Where a robot's cable harness enters the cast case at the elbow, the hole is bigger than the harness. This part closes the gap and carries the rubber grommet that grips the harness.

- The cast wall is flat, about 9 thick, with a hole of 60. Its centre is the datum.
- The harness sleeve is 48 across. Its slit grommet fits a round hole of 52 in thin sheet, in line with the datum.
- Four M6 threads lie 38 to either side of the centre line, two of them 40 toward the case's lid and two 68 away from it.
- The flat is 124 wide. It ends 62 from the datum toward the lid and over 100 the other way.
- The harness tugs lightly as the arm moves.
- One per robot, 1,000 a year.

The grommet sets the material: it can't grip a 9 mm cast wall, but it snaps into thin sheet. So the part is a flat plate of 3 mm S235, laser-cut, with a 52 mm hole on the harness's line.

The outline follows from the screws. It leaves 14 mm from each hole's centre to the edges, which gives 136 × 104 mm. The middle of the plate lies 14 mm off the harness hole, away from the lid, because the threads do. Both sizes stay within the flat of the wall.

The screw holes are 7 mm for M6, so the plate can shift a little until the grommet sits square. Corners are rounded to 8 mm, and the blank is tumbled to take the burr off edges that lie close to the cables.

CAD program (build123d, mm):

```python
"""Entry plate."""

import math
from collections import namedtuple
from build123d import *

Holes = namedtuple("Holes", "name plane spots d depth thread reamed", defaults=(0, False))  # thread: its length, and d its size


def polar(radius, angle, centre=(0, 0)):
    return centre[0] + radius * math.cos(math.radians(angle)), centre[1] + radius * math.sin(math.radians(angle))


def grid(xs, ys):
    return [(x, y) for x in xs for y in ys]


def both(half):
    return -half, half


def tapped(name, plane, spots, size, thread):
    return Holes(name, plane, spots, size, thread + 3 * PITCH[size], thread)


PITCH = {3: 0.5, 4: 0.7, 5: 0.8, 6: 1, 8: 1.25, 10: 1.5, 12: 1.75, 16: 2, 20: 2.5, 24: 2}  # M24 is fine
DRAFT = 1.5
ARM_SLEEVE = 48
LOWER_ARM = 1220
TUB = ((LOWER_ARM, 0, 231), (836, 62, 30), (836, -62, 30))
TUB_Z = (243, 256, 447)
LID_T = 3
CABLE_Z = 385  # the harness's line along the arm
TUB_END = TUB[1][0] - TUB[1][2]
ENTRY = Plane(Plane((TUB_END, 0, TUB_Z[1]), x_dir=(0, 0, 1), z_dir=(-1, 0, 0)).location * Rot(0, DRAFT, 0) * Pos(CABLE_Z - TUB_Z[1], 0))  # where the harness enters the tub
ENTRY_PLATE, ENTRY_PLATE_AT, ENTRY_PORT = (136, 104), (-14, 0), ARM_SLEEVE + 4
ENTRY_TAPS = tapped("entry plate screws", ENTRY, grid((-68, 40), both(38)), 6, 16)


def belt(circles, grow=0):
    """The outline drawn taut round circles (x, y, radius), anticlockwise; a negative radius is a hollow."""
    rounds = [(Vector(x, y), r + grow) for x, y, r in circles]
    normals = []
    for (a, ra), (b, rb) in zip(rounds, rounds[1:] + rounds[:1]):
        heading = math.degrees(math.atan2((b - a).Y, (b - a).X) - math.acos((ra - rb) / (b - a).length))
        normals.append(heading)
    edges = []
    for k, (centre, r) in enumerate(rounds):
        enter, leave = normals[k - 1], normals[k]
        sweep = (leave - enter) % 360 if r > 0 else -((enter - leave) % 360)
        after, r_after = rounds[(k + 1) % len(rounds)]
        edges.append(Edge.make_three_point_arc(*(centre + Vector(polar(r, enter + sweep * part)) for part in (0, 0.5, 1))))
        edges.append(Edge.make_line(centre + Vector(polar(r, leave)), after + Vector(polar(r_after, leave))))
    return Wire(edges)


def oblong(length, width, r, at=(0, 0)):
    return [(at[0] + sx * (length / 2 - r), at[1] + sy * (width / 2 - r), r) for sx, sy in ((1, 1), (-1, 1), (-1, -1), (1, -1))]


def plate(outline, t, *holes):
    """A flat piece; holes are (diameter, spots)."""
    with BuildSketch(mode=Mode.PRIVATE) as blank:
        add(Face(outline))
        for d, spots in holes:
            with Locations(*spots):
                Circle(d / 2, mode=Mode.SUBTRACT)
    extrude(blank.sketch, t, dir=(0, 0, 1))


def rectangle(size, r, at=(0, 0)):
    return belt(oblong(*size, r, at))


with BuildPart() as entry:
    plate(rectangle(ENTRY_PLATE, 8, ENTRY_PLATE_AT), LID_T, (ENTRY_PORT, [(0, 0)]), (7, ENTRY_TAPS.spots))

result = entry.part
```
